- Carries the cutting head of a benchtop wet saw up and down a fixed column. Datum: middle of the column's front guide face; x right, z up.
- Column: 60 degree dovetail, 42 mm wide and 8 deep, then a body 32.8 wide; its back lies 25 mm behind the datum.
- Gib on the right: needs 4 mm of width, 78 long, pressed by M4 set screws 3.75 mm behind the datum at z −26, 0 and 26.
- Head arm: seats 15 mm ahead of the datum, with a tongue 10 high and 3 deep at z 0, and M6 screws at x ±12, z ±17.
- Nut bridge behind the column: 66 wide, M4 screws at x ±27, z 19.5 and 30.5. The lead screw runs 18 mm behind the datum, 7.5 mm ahead of the bridge's seat.
- Samples pass below the front: keep its foremost 5 mm clear below z −28.
- Worst load: 600 N along the screw with the blade jammed 134 mm ahead of the datum and 72 mm to its left.
- Splashed with water. 50 a year.

The jam sets the length. 600 N on a 152 mm lever is 91 N m, and over a 78 mm guide, with the pressure rising toward its ends, that becomes a couple of about 1.75 kN. The 72 mm to the left add 43 N m, or 0.83 kN on the dovetail's flanks. I therefore use the gib's whole length and keep the guide in one piece.

It is milled from a 6061 block, 66 x 78 x 40.5 mm, and anodised against the water. The cheeks run back 25.5 mm, so the nut bridge passes 0.5 mm behind the column. The left cheek is 15.9 mm thick at the dovetail's mouth, and the right one 11.9 mm, because the gib takes 4 mm there.

The arm's slot is 3.3 mm deep for a 3 mm tongue, so the flat faces meet first. The M6 threads go right through the 15 mm web. A step 11 mm high and 5 mm deep at the lower front lets samples pass and leaves 10 mm of web.

The part in CadQuery (millimetres):

```python
"""Z saddle. Its origin is the middle of the column's way face."""

import math
import cadquery as cq

PITCH = {3: 0.5, 4: 0.7, 5: 0.8, 6: 1, 8: 1.25, 10: 1.5}
CORE = {3: 2.5, 4: 3.3, 5: 4.2, 6: 5, 8: 6.8, 10: 8.5}
DOVE_SLOPE = math.tan(math.radians(30))
COLUMN_W = 42
WAY_PLAY, CHEEK_H = 0.04, 7.5
GIB_T = 4
SHORT_GIB_SCREWS = (-26, 0, 26)
SADDLE_W = 78
Z_SADDLE_W = 66
Z_SADDLE_WEB = 15
Z_SADDLE_BACK = 25.5
TONGUE_W = 10
TONGUE_SLOT = 3.3
ARM_SCREWS = [(x, z) for z in (-17, 17) for x in (-12, 12)]
Z_NUT_Z = 25
Z_NUT_SCREWS = [(x, z) for z in (-5.5, 5.5) for x in (-27, 27)]
THROAT_H, THROAT_DEEP = 11, 5  # samples pass under the saddle's front edge


def female_way(width, deep):
    """The room for a dovetail and, on the plus side, its gib; the way face lies at WAY_PLAY."""
    wide, mouth = width / 2 + WAY_PLAY, width / 2 + WAY_PLAY - (CHEEK_H - 0.7) * DOVE_SLOPE
    side = [(wide + WAY_PLAY * DOVE_SLOPE, WAY_PLAY), (mouth, 0.7 - CHEEK_H), (mouth, -deep)]
    return [(u + GIB_T, v) for u, v in side] + [(-u, v) for u, v in reversed(side)]


half = SADDLE_W / 2
web_face = cq.Workplane("XZ", origin=(0, -Z_SADDLE_WEB, 0))
back_face = cq.Workplane("XZ", origin=(0, Z_SADDLE_BACK, 0))
gib_side = cq.Workplane("YZ", origin=(Z_SADDLE_W / 2, 0, 0))
nut_screws = [(x, Z_NUT_Z + z) for x, z in Z_NUT_SCREWS]

way = (
    cq.Workplane("XY", origin=(0, 0, -half))
    .polyline([(u, -v) for u, v in female_way(COLUMN_W, Z_SADDLE_BACK)])
    .close()
    .extrude(SADDLE_W)
)
tongue_slot = cq.Workplane("XY", origin=(0, -Z_SADDLE_WEB, 0)).box(
    Z_SADDLE_W, TONGUE_SLOT, TONGUE_W, centered=(True, False, True)
)
throat = cq.Workplane("XY", origin=(0, -Z_SADDLE_WEB, -half)).box(
    Z_SADDLE_W, THROAT_DEEP, THROAT_H, centered=(True, False, False)
)

saddle = (
    cq.Workplane("XY", origin=(0, -Z_SADDLE_WEB, 0))
    .box(Z_SADDLE_W, Z_SADDLE_WEB + Z_SADDLE_BACK, SADDLE_W, centered=(True, False, True))
    .cut(way)
    .cut(tongue_slot)
    .cut(throat)
)
saddle = saddle.copyWorkplane(web_face).pushPoints(ARM_SCREWS).circle(6 / 2).cutBlind(-Z_SADDLE_WEB)

# A blind thread, with its core hole two pitches deeper.
saddle = saddle.copyWorkplane(back_face).pushPoints(nut_screws).circle(4 / 2).cutBlind(10)
saddle = saddle.copyWorkplane(back_face).pushPoints(nut_screws).circle(CORE[4] / 2).cutBlind(10 + 2 * PITCH[4])

saddle = (
    saddle.copyWorkplane(gib_side)
    .pushPoints([(CHEEK_H / 2, z) for z in SHORT_GIB_SCREWS])
    .circle(4 / 2)
    .cutBlind(-((Z_SADDLE_W - COLUMN_W) / 2 + 1))
)

result = saddle
```
